A floor robot drags a damp cloth, and this part presses the cloth on the floor. Zero is the floor under the middle of the cloth.

- The cloth is 162 x 49 mm. It hangs on two hook and loop strips, 156 x 20 mm, centred 13 mm ahead of and behind the middle. Cloth and strips together are 4 mm thick.
- The robot's underside is 7 mm up. Two cups in it, 48 mm to each side and 8 mm behind the middle, end in a seat from 15 to 16.4 mm up with a 5 mm hole.
- In each cup a spring, 5.7 mm outside and 5 mm inside, pushes down from the seat with 0.17 N.
- The cloth should bear about 0.5 N, follow the floor by at least 1.3 mm up and down, and tip a little.
- When the robot is lifted, the part must stay on it.
- It is often wet. The line needs 200,000 a year.

I choose one flat ABS moulding, which doesn't rust and gives the adhesive strips a smooth face.

The plate is 160 x 47 mm, so it backs the whole cloth but stays 1 mm inside its edge. At 1.4 mm thick its top lies 5.4 mm up, which leaves 1.6 mm of rise to the robot's underside. It weighs about 16 x 4.7 x 0.14 x 1.05 = 11 g, or 0.11 N. With 0.34 N from the springs and the wet cloth's own weight, the floor feels about 0.5 N.

Two posts, 4.5 mm thick at the top, pass through the springs, and through the seats with about 0.4 mm of play, so the plate can tip. They end 1.5 mm above the seats. A tapping screw with a 7 mm flange in each post stops the drop there and keeps the plate captive. The posts are cored from below, to avoid sink marks.

The part in build123d (millimetres):

```python
"""Mop plate. It backs the whole cloth and hangs loosely in the robot's underside by two posts, so that it follows the floor.

Heights are from the floor. The front is toward -y, and the middle of the cloth lies at x = 0, y = 32, not at the origin.
"""

import math
from build123d import *

THIN = 1.4
DRAFT = 1
RIB_DRAFT = 0.6
SMALL_SCREW = (2.2, 6.5, 4.2, 1.8)
SMALL_PILOT = 1.75
SMALL_BOSS = 4.5
CLOTH_AT = (0, 32)
CLOTH_T = 2
PATCH_T = 1
MOP_PLATE, MOP_PLATE_Z = (160, 47, 3), CLOTH_T + 2 * PATCH_T
MOP_PLATE_TOP = MOP_PLATE_Z + THIN
MOP_DROP = 1.5
MOP_POSTS = ((-48, 40), (48, 40))
MOP_SEAT_Z = 15
MOP_POST_TOP = MOP_SEAT_Z + THIN + MOP_DROP
UP = (Align.CENTER, Align.CENTER, Align.MIN)
CUT = Mode.SUBTRACT


def lean(height, draft=DRAFT):
    return abs(height) * math.tan(math.radians(draft))


def pin(d, root, tip, mode=Mode.ADD, draft=DRAFT):
    """A round boss or core pin from height root to height tip, d across at its tip."""
    radii = (d / 2 + lean(tip - root, draft), d / 2)
    with Locations((0, 0, min(root, tip))):
        if draft:
            Cone(*(radii if tip > root else radii[::-1]), abs(tip - root), align=UP, mode=mode)
        else:
            Cylinder(d / 2, abs(tip - root), align=UP, mode=mode)


def pilot(d, mouth, bottom):
    """The drafted hole that a tapping screw cuts into, d across half way down."""
    pin(d - lean(bottom - mouth, RIB_DRAFT), mouth, bottom, CUT, RIB_DRAFT)


def tapered(outline, root, tip, draft=DRAFT):
    """The outline, drawn at height root, extruded to height tip and narrowing by the draft."""
    face = outline.face()
    face = face if face.normal_at().Z > 0 else -face
    way = (0, 0, abs(tip - root))
    solid = Solid.extrude_taper(face, way, draft) if draft else Solid.extrude(face, way)
    return Pos(0, 0, root) * (solid if tip > root else solid.mirror(Plane.XY))


def rounded(w, length, r=0):
    with BuildSketch() as outline:
        RectangleRounded(w, length, r) if r else Rectangle(w, length)
    return outline.sketch


def pad(w, length, r, root, tip, mode=Mode.ADD, draft=DRAFT):
    """A rib, block or pocket from height root to height tip, w by length at its root."""
    add(tapered(rounded(w, length, r), root, tip, draft), mode=mode)


with BuildPart() as plate:
    with Locations(CLOTH_AT):
        pad(*MOP_PLATE, MOP_PLATE_Z, MOP_PLATE_TOP, draft=0)
    with Locations(*MOP_POSTS):
        pin(SMALL_BOSS, MOP_PLATE_TOP, MOP_POST_TOP, draft=RIB_DRAFT)
        chamfer(plate.edges().group_by(Axis.Z)[-1], 0.3)
        pin(2.4, MOP_PLATE_Z, MOP_POST_TOP - SMALL_SCREW[1] - 0.5, CUT, RIB_DRAFT)
        pilot(SMALL_PILOT, MOP_POST_TOP, MOP_POST_TOP - SMALL_SCREW[1] - 0.5)

result = plate.part
```
